A cooking pot drops on to a driven spindle, which turns it at up to 60 rpm, and a robot lifts it off again. Three per kitchen, 300 a year. Heights count from the pot's underside, upward positive.

- The pot's hub has a hexagonal hole, 40.3 mm across flats, 6 mm deep, and rests at −6. The robot sets it down about a millimetre off.
- Two 17 × 35 × 10 ball bearings: −29 to −19 and −58 to −48.
- Shaft seal for 20 mm: −18 to −12.
- Gear motor: 8 mm shaft with a flat, reaching up to −60 from a face at −80. Access for a radial screw at −68.
- Tumbling takes 0.8 N m. The motor is rated at 6 N m and its current can be limited.
- Pot and food: 3.4 kg.
- Food, water and detergent reach everything above the seal.

Nearly every surface is round, so the spindle is turned, and only the hexagon is milled. Its stainless steel is 304, which turns more slowly than 303. But the sulphur that makes 303 cut freely also lets warm, salty food pit it, above all in the crevice under the hub.

The hexagon is 40 mm across flats, 0.3 mm less than the hub. Its top 3.5 mm is a cone that shrinks to 37 mm, which guides a pot that arrives off centre. Below it a 52 mm flange carries the hub at −6.

Next come a 20 mm land for the seal and a 17 mm shank for both bearings. The step between them rests on the upper bearing. An 8 mm reamed hole, from the lower end at −76 up to −58, takes the motor shaft, which stops 2 mm short of the hole's end. An M4 set screw, through one wall at −68, presses on the shaft's flat.

That screw is the weak link. Its 2.5 mm tip holds the flat with a lever of about 1.25 mm: 0.8 N m gives 640 N, but 6 N m would give 4,800 N. The motor's current has to be limited to about 2 N m.

The model, in FreeCAD:

```python
"""Spindle, of stainless steel 304. Its hexagon ends in a cone, which leads the pot's hub on."""

import math

import FreeCAD as App
import Part
from FreeCAD import Vector

SNUG = 0.02
HUB_T = 6
HUB_HEX = 40


def turned(*corners):
    """Revolves an outline about z. A corner is (diameter, z) or (diameter, z, chamfer)."""
    spots, outline = [Vector(c[0] / 2, 0, c[1]) for c in corners], []
    for k, (corner, spot) in enumerate(zip(corners, spots)):
        sides = (spots[k - 1], spots[(k + 1) % len(spots)])
        outline += [spot + (side - spot).normalize() * corner[2] for side in sides] if len(corner) > 2 else [spot]
    profile = Part.Face(Part.makePolygon(outline + outline[:1]))
    return profile.revolve(Vector(0, 0, 0), Vector(0, 0, 1), 360)


def hexagon(flats, z0, z1):
    r = flats / 2 / math.cos(math.radians(30))
    corners = [Vector(r * math.cos(math.radians(60 * k)), r * math.sin(math.radians(60 * k)), z0) for k in range(6)]
    outline = Part.Face(Part.makePolygon(corners + corners[:1]))
    return outline.extrude(Vector(0, 0, z1 - z0))


milled = True

spindle = turned((0, -HUB_T), (HUB_HEX + 7, -HUB_T), (HUB_HEX + 7, -4), (HUB_HEX - 3, -0.5), (0, -0.5))
if milled:
    spindle = spindle.common(hexagon(HUB_HEX, -HUB_T, 0))
shank = turned((0, -76), (17 + SNUG / 2, -76, 0.5), (17 + SNUG / 2, -19), (20, -19, 0.5), (20, -10), (52, -10), (52, -HUB_T), (0, -HUB_T))
spindle = spindle.fuse(shank).removeSplitter()

# motor shaft
d, depth = 8, 18
spindle = spindle.cut(Part.makeCylinder(d / 2, depth, Vector(0, 0, -76)))
spindle = spindle.cut(Part.makeCone(d / 2 - 0.1, 0, 0.3 * (d - 0.2), Vector(0, 0, -76 + depth)))

# set screw; starts outside the shank, so no skin is left
tap, tap_depth = 4, 6
spindle = spindle.cut(Part.makeCylinder(tap / 2, tap_depth, Vector(9, 0, -68), Vector(-1, 0, 0)))

result = spindle
Part.show(result)
```
